- Clamps the friction elbow of a gripper arm: it presses a flat eye against an ear and must not turn with the eye.
- Eye: 5 mm thick, 18 mm bore, 21 mm outside.
- From the far side, the ear's pilot enters the eye by 2 mm.
- Ear threads: two M4, on one line through the swivel axis, 2.5 mm to one side and 6 mm to the other, 8.5 mm deep from the pilot's end.
- Screws: low head, 7 mm across and 2.8 mm high, 12 mm long, 1,500 N each. Heads should not stand proud.
- A block beside the eye begins 11 mm from the swivel axis.
- The elbow must hold 1.7 N m, in dust and release spray at 5 to 60 °C.
- Make 1,500 a year.

Friction grows with radius, so the disc goes out to 21 mm, level with the eye and 0.5 mm clear of the block. With 3,000 N on two faces at a mean radius of 9.9 mm, the elbow holds 3,000 × 2 × 0.15 × 9.9 mm = 8.9 N m.

A pilot of 17.92 mm centres the disc in the eye. It is 2.7 mm long, which leaves 0.3 mm to the ear's pilot; if the two met, they would carry the screw force instead of the eye.

The flange is 3.5 mm thick, and the counterbores go in 2.9 mm to sink the heads. With the pilot, 3.3 mm of metal remains under the heads, but only 0.6 mm where the outer one reaches 0.5 mm past the pilot. The screws engage 8.4 mm of thread. The outer counterbore leaves 0.8 mm at the rim.

Pilot and friction face are turned in 6061 in one chucking, so they run true to each other. Facing, drilling and counterboring follow.

CAD program (FreeCAD, mm):

```python
"""Swivel disc."""

import FreeCAD as App
import Part
from FreeCAD import Vector

M4_CLEAR = 4.3
M4_SEAT = 7.4
BREAK = 0.3                     # chamfer at the rim and the pilot's end
PILOT_D = 17.92
DISC_D, DISC_T = 21, 3.5
DISC_PILOT = 2.7                # 0.3 short of the ear's pilot, so that the screws pinch the eye
DISC_SCREWS = (-2.5, 6)         # from its middle, along one line; the outer head stands close by the rim
DISC_SEAT = 2.9


def section(points):
    """Half the section of a round piece about z, from (radius, z) points."""
    corners = [Vector(x, 0, z) for x, z in points]
    return Part.Face(Part.makePolygon(corners + corners[:1]))


r, pilot = DISC_D / 2, PILOT_D / 2
disc = section([(0, -DISC_PILOT), (pilot - BREAK, -DISC_PILOT), (pilot, BREAK - DISC_PILOT), (pilot, 0), (r, 0),
                (r, DISC_T - BREAK), (r - BREAK, DISC_T), (0, DISC_T)]).revolve(Vector(0, 0, 0), Vector(0, 0, 1), 360)
for x in DISC_SCREWS:
    disc = disc.cut(Part.makeCylinder(M4_CLEAR / 2, DISC_PILOT + DISC_T + 2, Vector(x, 0, -DISC_PILOT - 1)))
    disc = disc.cut(Part.makeCylinder(M4_SEAT / 2, DISC_SEAT + 1, Vector(x, 0, DISC_T - DISC_SEAT)))

result = disc
Part.show(result)
```
